- A coloured trim ring for the oval hatch through which customers take their ice cream. It hides the cut edge of the steel door skin.
- Datum: the hatch's centre and the rear face of the skin.
- The facing in front has an upright oval opening of 138 x 231 mm with round ends. The opening in the skin behind it is 140 x 233 mm.
- Two light-curtain bars stand behind the skin, with their inner faces 75 mm to each side of the centre. Their beams need the space from 5 mm behind the skin backwards.
- Hands and cups brush against it. It is wiped daily and carries nothing.
- Quantity: 300 a year.

The ring goes behind the skin, where its inner edge can line up with the facing and show as a coloured band around the hatch. Its opening is therefore 138 x 231 mm, the same as the facing's, and it stands 1 mm inside the skin's cut edge. As the skin is 2 mm thick, this alone leaves a groove 2 mm wide and 1 mm deep between facing and ring, where the cut edge still shows at a slant and ice cream collects out of the cloth's reach. Once ring and facing are both bonded, the groove is therefore filled from the front with neutral-cure silicone in the ring's colour and smoothed flush with their inner edges. This covers the cut edge and leaves the cloth an even wall to wipe. The silicone is put in at assembly, so the model shows the ring alone.

It is 5 mm wide, so 4 mm overlaps the skin for bonding. Outside it measures 148 mm across, which leaves 1 mm to each light-curtain bar. The thickness is 4 mm, which stays out of the beams.

Acrylic coloured right through needs no paint that hands could wear off. The ring is laser-cut from sheet, which leaves a smooth edge on the face that shows and needs no mould.

The model, in FreeCAD:

```python
"""Hatch collar. x runs from the cabinet's middle, y back from the skin's rear face and z up from the floor; the hatch's centre is at x = -365, z = 892.5."""

import FreeCAD as App
import Part
from FreeCAD import Vector

HATCH_AT, HATCH_W, HATCH_H, COLLAR_T = (-365, 892.5), 138, 231, 4


def hatch_outline(grow=0):
    x, z = HATCH_AT
    r = HATCH_W / 2 + grow
    h = (HATCH_H - HATCH_W) / 2
    right_low, right_high = Vector(x + r, 0, z - h), Vector(x + r, 0, z + h)
    left_low, left_high = Vector(x - r, 0, z - h), Vector(x - r, 0, z + h)
    return Part.Face(Part.Wire([
        Part.LineSegment(right_low, right_high).toShape(),
        Part.Arc(right_high, Vector(x, 0, z + h + r), left_high).toShape(),
        Part.LineSegment(left_high, left_low).toShape(),
        Part.Arc(left_low, Vector(x, 0, z - h - r), right_low).toShape(),
    ]))


depth = Vector(0, COLLAR_T, 0)
collar = hatch_outline(5).extrude(depth).cut(hatch_outline(0).extrude(depth))  # the groove between ring and facing is filled flush with silicone at assembly

result = collar
Part.show(result)
```
